Beside a milling robot's base a sheet hood covers the cutter rack. The hood hangs on a level strut, and a short post joins that strut to the base. Design the post.

Heights are from the floor, distances from the base's flat, upright rear face.
- The face has two M10 threads, 23 mm deep, one above the other at 28 and 76 mm.
- The strut is 50 mm square steel tube. It runs parallel to the face, straight above the threads, with its axis 45 mm behind the face and 252 mm up, and rises 1° along its length.
- It is rolled 33°, so that its underside climbs toward the base.
- Strut and hood weigh 11 kg and reach out to one side; they load the post with 62 N m.
- On that same side a box stands 31 mm from the line of the threads.
- Screws can be driven only from behind.

Indoor use, foam dust. 1,500 a year.

The post is a length of 60 mm square tube with a 6 mm wall, stood on end against the base. At 30 mm to each side of the threads it just clears the box.

Its top is sawn at 33°, from about 212 mm up at the back to 251 mm at the base side, so the rolled strut lies flat on its two side walls. Between the front and rear walls the sawn opening is 57 mm long, and the strut is only 50 mm wide, so it touches neither of them. It is welded across the outside of the side walls alone, along the 26 mm flat between its rounded corners. There 62 N m / 0.060 m = 1.0 kN on a 4 mm throat makes 10 MPa, which S235 bears easily. The foot ends 8 mm above the floor.

Two 11 mm holes take the M10 screws. In the rear wall they are opened to 18 mm, so the heads pass through and clamp only the wall that touches the base. Clamped across both walls, the tube would be squeezed. The screws sit 48 mm apart: 62 N m / 0.048 m = 1.3 kN sideways on each, which friction under an M10 holds.

S235 tube saws and welds easily. The post is tumbled after drilling, and painted once the strut is on.

The part in CadQuery (millimetres):

```python
"""Rack post. It is drawn about the tube's own axis, with z = 0 on the floor; the base's rear face is at x = 30, and the strut reaches out toward +y.
FOOT_REAR and POST_Y give the place of that face and of the threads from the robot's upright turning axis."""

import cadquery as cq

CLEARANCE = {3: 3.4, 4: 4.5, 5: 5.5, 6: 6.6, 8: 9, 10: 11, 12: 13.5, 16: 17.5, 20: 22, 24: 26}
COUNTERBORE = {5: 10, 6: 11, 8: 15, 10: 18, 12: 20, 16: 26}

FOOT_REAR = -427
POST_Y, POST, POST_FOOT, POST_SCREWS = -100, 60, 8, [(0, -28), (0, -76)]
STRUT = 50
STRUT_WALL = 6
STRUT_RISE = 1
STRUT_ROLL = 33
STRUT_AT = (
    cq.Location((FOOT_REAR - POST / 2 - 15, POST_Y, 252))
    * cq.Location((0, 0, 0), (0, 0, 1), 90)
    * cq.Location((0, 0, 0), (0, 1, 0), -STRUT_RISE)
    * cq.Location((0, 0, 0), (1, 0, 0), -STRUT_ROLL)
)
POST_AT = cq.Location((FOOT_REAR - POST / 2, POST_Y, 0))
POST_TOP = cq.Plane(POST_AT.inverse * STRUT_AT * cq.Location((0, 0, -STRUT / 2)))


def square_bar(size, radius, z, length):
    return cq.Workplane("XY", origin=(0, 0, z)).rect(size, size).extrude(length).edges("|Z").fillet(radius)


def square_tube(z, size, wall, length):
    return square_bar(size, 2 * wall, z, length).cut(square_bar(size - 2 * wall, wall, z, length))


above = cq.Workplane(POST_TOP).rect(300, 300).extrude(200)
front = cq.Workplane(cq.Plane(origin=(-POST / 2, 0, 0), xDir=(0, 1, 0), normal=(-1, 0, 0)))

post = (
    square_tube(POST_FOOT, POST, STRUT_WALL, 300)
    .cut(above)
    .copyWorkplane(front)
    .pushPoints(POST_SCREWS)
    .cboreHole(CLEARANCE[10], COUNTERBORE[10], STRUT_WALL + 1)
)

result = post
```
